An electric actuator raises the brush deck of a floor scrubber by turning a cross tube. This lever joins the two. When the brushes stand on the floor, the actuator must let go of the deck so that it can follow the ground.

Measured from the deck links' frame pivot, along the links:
- Cross tube, 30 mm outside, at 48 mm.
- Actuator pin, 12 mm, at 280.7 mm, pulling upward.
- From its lifting position the pin must be free to move 55 mm down relative to the lever: 20 mm of overrun and 35 mm for crests.
- At full lift the chassis is 27 mm above the pin's centre. The deck lies 111 mm below it.
- The actuator can pull 1,500 N.
- Wet; 300 a year.

A slot gives the free travel without a spring or a second joint. It is 12.3 mm wide and 67.3 long, and the pin lifts against its closed top end. Above the slot there are 9.5 mm of steel, less than half of what the chassis would allow. As a short beam across the slot, that strip sees only 19 MPa at the full 1,500 N.

The slot also sets the outline: the lever grows to 90 mm deep at its free end. The slot is closed below too, with 11 mm of metal, so that the 10 mm end wall is held at both ends and the pin can't drop out.

At the tube the moment is 1,500 × 233 = 349,000 N mm. The section there, less the 30.3 mm hole, has about 2,950 mm³, which gives 118 MPa. S235 plate of 8 mm is enough. It is laser-cut, welded to the tube and powder-coated.

The part in OpenSCAD (millimetres):

```openscad
// Lift lever.

$fn = 96;

PIVOT_HOLE = 12.3;
LUG_PLATE = 8;
LINK_RUN = 280;
LINK_DROP = 20;
OVERRUN = 20;
LINK_L = norm([LINK_RUN, LINK_DROP]);
LIFT_TUBE = [30, 3];
LIFT_TUBE_AT = 48;
DECK_FLOAT = OVERRUN + 35;

eps = 0.01;

// x, z, radius; counterclockwise
corners = [
    [LIFT_TUBE_AT - 26, -26, 24],
    [LINK_L + 16, -DECK_FLOAT - 20, 14],
    [LINK_L + 16, 15, 14],
    [LIFT_TUBE_AT - 26, 26, 24]
];

function point(c) = [c[0], c[1]];
function direction(p, q) = (q - p) / norm(q - p);

// Points of the arc that rounds corner q between its neighbours p and s.
function rounded(p, q, s, radius, steps = 24) =
    let (
        a = direction(p, q),
        b = direction(q, s),
        turn = acos(a * b),
        centre = q + [-a[1] - b[1], a[0] + b[0]] * radius / (1 + a * b),
        start = atan2(a[1], a[0]) - 90
    )
    [for (i = [0:steps])
        let (angle = start + turn * i / steps)
        centre + radius * [cos(angle), sin(angle)]];

// A convex outline through corners [u, v, radius].
module outline(corners) {
    n = len(corners);
    polygon([
        for (k = [0:n - 1])
            each rounded(
                point(corners[(k + n - 1) % n]),
                point(corners[k]),
                point(corners[(k + 1) % n]),
                corners[k][2]
            )
    ]);
}

// The actuator's pin bears on the top of this slot, and leaves it when the tool rests on the floor.
module float_slot(x, z, travel) {
    hull()
        for (drop = [0, travel])
            translate([x, z - drop])
                circle(d = PIVOT_HOLE);
}

// A laser-cut plate that lies about the XZ plane.
rotate([90, 0, 0])
    difference() {
        linear_extrude(LUG_PLATE, center = true)
            outline(corners);

        linear_extrude(LUG_PLATE + 2 * eps, center = true) {
            float_slot(LINK_L, 0, DECK_FLOAT);
            translate([LIFT_TUBE_AT, 0])
                circle(d = LIFT_TUBE[0] + 0.3);
        }
    }
```
